Turning a knob must move the head of a rifle rest sideways by 1 mm a turn, without end float. This part joins the knob to a fixed thread.

- Datum: the end face of the slide. Depths run inward from it, heights outward.
- The slide's hole is 11 mm wide down to a floor at depth 12, then 8.5 mm wide.
- An adjustable bush, bore 8 mm, closes the hole. Its inner end stands at depth 9 and its outer end at height 12. Floor and bush take the thrust.
- The fixed thread, M8 × 1 in bronze, is 14 mm long. Its middle lies between depths 100 and 124 as the slide travels.
- The space ends at depth 131.
- The knob's hub starts at height 12.5: bore 8 mm, 15 mm deep, with an M4 set screw at height 18.5.
- Load: 30 N in use; 2.5 Nm and about 1.6 kN when forced at a stop.
- Damp; 300 a year.

Thrust has to be caught both ways between floor and bush, so the screw has a collar, 10.5 mm in diameter and 3 mm thick. At 1.6 kN the ring of contact on the floor, about 30 mm², sees 54 MPa.

Inward of the collar runs 117 mm of M8 × 1, ending 2 mm short of the space's end. With the fixed thread at its farthest, 11 of its 14 mm are still engaged. A relief 6.4 mm in diameter lets the threading tool run out behind the collar; at 2.5 Nm it sees a shear of 49 MPa.

Outward, a 7.95 mm stem turns in the bush and carries the knob. A flat 0.5 mm deep takes the set screw and keeps its burr out of the knob's bore.

Stainless 303 resists the damp, turns well from bar and pairs with bronze.

The part in FreeCAD (millimetres):

```python
"""Lead screw. Its origin is the collar's inner face; z points to the knob. The thread is M8 x 1."""

import FreeCAD as App
import Part
from FreeCAD import Vector

play = 0.05
edge = 0.5
flat_start = 2
head_l = 140
lead_m, lead_pitch, lead_tip_y, lead_collar_d, lead_collar_t, lead_seat_l, lead_flat = 8, 1, 59, 10.5, 3, 14, 0.5
gland_thread_l = 17.5
gland_in = 9
gland_head_l = 3.5
knob_gap = 0.5
collar_room_l = gland_in + lead_collar_t  # the gland is screwed in until the collar has no end float, and locked by its nut


def turn(*outline):
    """Revolves an outline of (diameter, z) about the z axis."""
    points = [(0, outline[0][1]), *((d / 2, z) for d, z in outline), (0, outline[-1][1])]
    wire = Part.makePolygon([Vector(r, 0, z) for r, z in points + points[:1]])
    return Part.Face(wire).revolve(Vector(0, 0, 0), Vector(0, 0, 1), 360)


def land(d, z0, z1, c0=0, c1=0):
    """The outline of a diameter from z0 to z1, with a chamfer at either end."""
    return [(d - 2 * c0, z0)] * bool(c0) + [(d, z0 + c0), (d, z1 - c1)] + [(d - 2 * c1, z1)] * bool(c1)


def relief(m, pitch):
    """Diameter and width of the groove behind a thread."""
    return m - 1.6 * pitch, 2 * pitch


def stud(m, pitch, shoulder, tip):
    """The outline of a threaded end with its relief and lead-in, in rising z."""
    d, w = relief(m, pitch)
    return land(m, tip, shoulder - w, 0.8 * pitch) + land(d, shoulder - w, shoulder)


lead_collar_y = collar_room_l - head_l / 2
lead_thread_l = lead_tip_y - lead_collar_y
lead_stem_l = gland_thread_l + gland_head_l + knob_gap + lead_seat_l

screw = turn(
    *stud(lead_m, lead_pitch, 0, -lead_thread_l),
    *land(lead_collar_d, 0, lead_collar_t),
    *land(lead_m - play, lead_collar_t, lead_collar_t + lead_stem_l, 0, edge),
)

# flat for the knob's set screw
flat = Part.makeBox(
    lead_m,
    lead_m,
    lead_seat_l,
    Vector(-lead_m / 2, lead_flat - 1.5 * lead_m, lead_collar_t + lead_stem_l - lead_seat_l + flat_start),
)

result = screw.cut(flat)
Part.show(result)
```
